- Datum: middle of the battery bay's opening, z = 0 on the drone's belly, z upwards.
- Opening: 60 mm in x, 34 mm in y; belly 1 mm thick. The bay's +x end has no wall above the belly.
- Bay's side walls lean in by 1° and have ledges facing up at z = 12, 5.6 mm long, centred on x = −25.
- An M2 threaded insert sits at (−33.8, 0), with a retaining washer under it for a captive screw.
- Inside: a 40 g pack and its plug rest on the door with their undersides at z = 1.5, between x = −20 and 24.
- Opened for every charge. Must need a tool once locked, yet stay shut while the screw is being driven.
- Neighbours on the belly: keep within y = −21 to 20.
- 50,000 a year.

The door opens for every charge, so the screw only locks it; hooks and latches do the holding. Two hooks, 5 mm wide, reach 2.2 mm over the bay's free edge. The other end swings up, and two arms click onto the ledges.

Each arm is 4 mm wide, about 1.3 mm thick at its root and 12 mm long up to its barb. The 0.6 mm catch strains it by 3 × 1.3 × 0.6 / (2 × 12²) = 0.8 %, which ABS bears repeatedly. The barbs' undersides slope at 45°, so a pull on the 4 mm fin below frees them once the screw is out.

The plate is 1.2 mm thick and overlaps the opening by 1.5 mm on three sides. Five ribs, 1.5 mm high, stiffen it: the outer two locate it in the bay and the inner three carry pack and plug.

The hooks stand beyond the plate's end and the barbs above notches in its edge, so the mould needs no slides.

CAD program (CadQuery, mm):

```python
"""Battery door. Origin under the bay's middle, on the belly. Two hooks go over the bay's edge; the other end swings up, clicks in and is screwed."""

import math
import cadquery as cq

WALL = 1.0
DRAFT = 1.0
SLIDE_PLAY = 0.25  # between mouldings that slide or hook into each other
BAY_L = 60
BAY_W = 34
BAY_Y = 14
BATTERY_L = 44
BATTERY_X = 2
XT_AT = (0, 27.9)
DOOR_T, DOOR_LAP, DOOR_RIB_H, DOOR_SCREW_X, DOOR_HOOK_Y, DOOR_HOOK_W, DOOR_HOOK_L = 1.2, 1.5, 1.5, -33.8, 10, 5, 2.4
LATCH_X, LATCH_W, LATCH_T, LATCH_H, LATCH_BARB = -25, 4, 1.3, 12, 0.6  # two arms hold the door shut without its screw
DOOR_SCREW_D = 2


def tan(degrees):
    return math.tan(math.radians(degrees))


def block(x0, x1, y0, y1, z0, z1, r=0.0, draft=DRAFT):
    """A drafted block with corner radius r; the sizes hold at its root z0."""
    rims = []
    for z, less in ((0, 0), (z1 - z0, abs(z1 - z0) * tan(draft))):
        rim = cq.Sketch().rect(abs(x1 - x0) - 2 * less, abs(y1 - y0) - 2 * less)
        if r:
            rim = rim.vertices().fillet(r - less).reset()
        rims.append(rim.moved(cq.Location(cq.Vector(0, 0, z))))
    return cq.Workplane("XY", origin=((x0 + x1) / 2, (y0 + y1) / 2, z0)).placeSketch(*rims).loft(ruled=True)


DOOR_END_X, DOOR_HOOK_Z = BAY_L / 2 - 0.2, WALL + SLIDE_PLAY
LATCH_Y = BAY_W / 2 - LATCH_H * tan(DRAFT) - 0.1  # an arm's outer face, just inside the wall at its ledge


def under_barb():
    """The room under a latch's barb, down through a notch in the door's edge."""
    side = [(LATCH_Y - 0.15, -DOOR_T), (LATCH_Y, LATCH_H), (LATCH_Y + 0.1 + LATCH_BARB, LATCH_H + 0.1 + LATCH_BARB), (BAY_W / 2 + DOOR_LAP + 1, LATCH_H + 0.1 + LATCH_BARB), (BAY_W / 2 + DOOR_LAP + 1, -DOOR_T)]
    return cq.Workplane("YZ", origin=(LATCH_X, 0, 0)).polyline(side).close().extrude(LATCH_W / 2 + 0.3, both=True)


half = BAY_W / 2 + DOOR_LAP
root, tip, crest = LATCH_Y - 0.15, LATCH_Y + 0.1 + LATCH_BARB, LATCH_H + LATCH_BARB + 0.5
latch = (
    cq.Workplane("YZ", origin=(LATCH_X, 0, 0))
    .polyline([(root - LATCH_T, 0), (tip, 0), (tip, crest), (LATCH_Y - 0.3, crest + 2), (LATCH_Y - 1, crest + 2)])
    .close()
    .extrude(LATCH_W, both=True)
    .intersect(block(LATCH_X - LATCH_W / 2, LATCH_X + LATCH_W / 2, 0, half, 0, crest + 3, draft=0.6))
)

door = block(-BAY_L / 2 - DOOR_LAP, DOOR_END_X, -half, half, 0, -DOOR_T, 2.5, 3)
door = door.union(block(DOOR_SCREW_X - 4, 0, -6, 6, 0, -DOOR_T, 3, 3))
for y in (-BAY_W / 2 + 0.8, -8, 2, XT_AT[1] - BAY_Y - 1.4, BAY_W / 2 - 0.8):  # the outer ribs locate it, the inner ones carry the battery and its plug
    door = door.union(block(BATTERY_X - BATTERY_L / 2, BATTERY_X + BATTERY_L / 2, y - 0.5, y + 0.5, 0, DOOR_RIB_H))

x, top = DOOR_END_X, DOOR_HOOK_Z + DOOR_T
for s in (1, -1):
    hook = (
        cq.Workplane("XZ", origin=(0, s * DOOR_HOOK_Y, 0))
        .polyline([(x - 1.6, 0), (x, 0), (x, DOOR_HOOK_Z), (x + DOOR_HOOK_L, DOOR_HOOK_Z), (x + DOOR_HOOK_L - 0.1, top), (x - 1.4, top)])
        .close()
        .extrude(DOOR_HOOK_W / 2, both=True)
    )
    door = door.union(hook)

door = door.union(latch).union(latch.mirror("XZ"))
room = under_barb()
door = door.cut(room).cut(room.mirror("XZ"))

less = 4 * tan(DRAFT)
fin = (
    cq.Workplane("XY", origin=(LATCH_X, 0, -DOOR_T))
    .slot2D(16, 1.3, 90)
    .workplane(offset=-4)
    .slot2D(16 - 2 * less, 1.3 - 2 * less, 90)
    .loft(ruled=True)
)
door = door.union(fin)  # fin to pull it open by
screw_hole = cq.Workplane("XY", origin=(DOOR_SCREW_X, 0, -DOOR_T)).circle((DOOR_SCREW_D + 0.4) / 2).extrude(DOOR_T)
door = door.cut(screw_hole)

result = door
```
